Requirements for the loose piston of a disposable adhesive syringe. Compressed air pushes it from behind, and it pushes the adhesive out.

- It runs in a parallel polypropylene bore of 22.6 mm, which may vary by 0.1 mm. It enters through a lead-in, 25 mm wide at the mouth, which narrows to the bore over 3 mm.
- The bore ends in a 120° conical seat with a 3 mm central outlet. Take the sharp corner of bore and cone as datum; a 0.8 mm radius there begins 0.46 mm before it.
- When seated, the piston may reach at most 18 mm behind the datum and leave at most 0.13 mL around itself.
- Air pressure is up to 6.9 bar, a thrust of 277 N. Air must not reach the adhesive, and the piston must not tilt.
- It is pushed in dry by hand with at most 40 N.
- No silicone or lubricant; adhesive, ink and ethanol; 5 to 38 °C.

We need 2,000,000 a year.

With no lubricant allowed, the seal has to be soft and slide dry. LDPE does both, and injection moulding makes seal and body in one piece.

Two lips of 22.85 mm give 0.25 mm of squeeze, enough to survive 0.1 mm of scatter in the bore and as much in the piston. Their wiping lines are 11.8 mm apart, which prevents tilting. The waist between them is 21.7 mm, 0.45 mm clear of the bore on each side.

Pressure tightens both lips. Adhesive enters a groove 1.5 mm deep inside the front lip, which ends in a 0.08 mm edge. Air fills the open cup at the back, whose wall thins to 0.2 mm at the rear.

The nose repeats the seat's 120° cone, so about 0.10 mL stays around it. Seated, the front lip is 0.58 mm behind the datum, still on parallel bore. The cup keeps the nose wall at 1.4 mm, so it cools quickly and evenly.

The part in CadQuery (millimetres):

```python
"""Piston: z runs from the rear lip to the nose. Seated, the brief's datum lies at z = 13.58."""

from math import atan2, cos, degrees, radians, sin, tan
import cadquery as cq

CONE = 30  # slope of the seat and the piston's nose
BORE_D = 22.6  # parallel, so that the lips seal all the way
DRAFT = 1
SQUEEZE = 0.25  # of both lips on the diameter: it outlasts 0.1 of scatter in each piece
LIP_D = BORE_D + SQUEEZE
SKIRT_L = 13
LAND = 1
REAR_RISE, FRONT_RISE = 0.06, 0.15  # each land is all but cylindrical, and rises a little to the line on which it wipes
HEEL_L, HEEL_DROP = 1.2, 0.45  # the rounded rear edge, behind its land
BLEND_R, BLEND = 3, 8  # the arc by which the waist eases into the rear land
LIP_T, BEVEL = 0.08, 0.35  # the front lip is bevelled inside to a feather edge
WAIST_D = 21.7
NOSE_D, NOSE_PROUD, NOSE_R = 20.8, 1.1, 2.5
GROOVE_DEPTH, GROOVE_FLOOR = 1.5, 0.32  # frees the front lip, which the fluid spreads from here
PISTON_WALL = 1.4  # the back is an open cup, whose waist bears the air pressure
HEEL_T, REAR_ROOT_T, FLARE_L = 0.2, 0.7, 6  # the rear lip, which the air spreads: edge, root, and where the full wall begins
CUP_R, GROOVE_R = 2, 0.12
SLOPE, LEAN = tan(radians(CONE)), tan(radians(DRAFT))
CUP_D = LIP_D - 2 * (HEEL_DROP + HEEL_T)
NOSE_APEX = SKIRT_L + NOSE_PROUD + NOSE_D / 2 * SLOPE
PISTON_L = NOSE_APEX - NOSE_R / cos(radians(CONE)) + NOSE_R


def polar(centre, radius, angle):
    """The point at an angle on a circle."""
    return centre[0] + radius * cos(radians(angle)), centre[1] + radius * sin(radians(angle))


def round_corner(section, before, corner, after, radius):
    """Draws a half section on, round a corner between two straight lines."""
    before, corner, after = cq.Vector(*before), cq.Vector(*corner), cq.Vector(*after)
    back, ahead = (before - corner).normalized(), (after - corner).normalized()
    reach = radius / tan(back.getAngle(ahead) / 2)
    start, end = corner + back * reach, corner + ahead * reach
    return section.lineTo(start.x, start.y).tangentArcPoint((end.x, end.y), relative=False)


lip_r, waist_r, nose_r = LIP_D / 2, WAIST_D / 2, NOSE_D / 2
rear_land, front_land = (lip_r - REAR_RISE, HEEL_L + LAND), (lip_r - FRONT_RISE, SKIRT_L - LAND)
groove_z = SKIRT_L - GROOVE_DEPTH
groove_r = nose_r + (GROOVE_DEPTH + NOSE_PROUD) * LEAN
groove_out, groove_in = (groove_r + GROOVE_FLOOR, groove_z), (groove_r, groove_z)
cup_r = nose_r - PISTON_WALL
cup_corner = (cup_r, NOSE_APEX - cup_r * SLOPE - PISTON_WALL / cos(radians(CONE)))
lip_root, flare = (rear_land[0] - REAR_ROOT_T, rear_land[1]), (waist_r - PISTON_WALL, FLARE_L)
nose_edge = (nose_r, SKIRT_L + NOSE_PROUD)
bevel_end = (lip_r - LIP_T - BEVEL, SKIRT_L - BEVEL)
tip = (0, PISTON_L - NOSE_R)
land_angle = degrees(atan2(REAR_RISE, LAND))
blend = polar(rear_land, BLEND_R, 180 + land_angle)

# Rounded heel, rear land, waist, front land with its feather edge, ring groove and blunt nose
outside = (
    cq.Workplane("XZ")
    .moveTo(*front_land)
    .threePointArc((waist_r, (HEEL_L + SKIRT_L) / 2), polar(blend, BLEND_R, land_angle + BLEND))
    .threePointArc(polar(blend, BLEND_R, land_angle + BLEND / 2), rear_land)
    .lineTo(lip_r, HEEL_L)
    .tangentArcPoint((lip_r - HEEL_DROP, 0), relative=False)
    .lineTo(0, 0)
    .lineTo(0, PISTON_L)
    .threePointArc(polar(tip, NOSE_R, 90 - CONE / 2), polar(tip, NOSE_R, 90 - CONE))
    .lineTo(*nose_edge)
)
outside = round_corner(outside, nose_edge, groove_in, groove_out, GROOVE_R)
outside = round_corner(outside, groove_in, groove_out, bevel_end, GROOVE_R)
piston = (
    outside.lineTo(*bevel_end)
    .lineTo(lip_r - LIP_T, SKIRT_L)
    .lineTo(lip_r, SKIRT_L)
    .close()
    .revolve(360, (0, 0, 0), (0, 1, 0))
)

# Cup: its wall thins out to the rear lip
crown_r = NOSE_R - PISTON_WALL
crown_edge = polar(tip, crown_r, 90 - CONE)
cup = cq.Workplane("XZ").moveTo(0, 0).lineTo(CUP_D / 2, 0)
cup = round_corner(cup, (CUP_D / 2, 0), lip_root, flare, CUP_R)
cup = round_corner(cup, lip_root, flare, cup_corner, CUP_R)
cup = round_corner(cup, flare, cup_corner, crown_edge, CUP_R)
cup = (
    cup.lineTo(*crown_edge)
    .threePointArc(polar(tip, crown_r, 90 - CONE / 2), (0, tip[1] + crown_r))
    .close()
    .revolve(360, (0, 0, 0), (0, 1, 0))
)

result = piston.cut(cup)
```
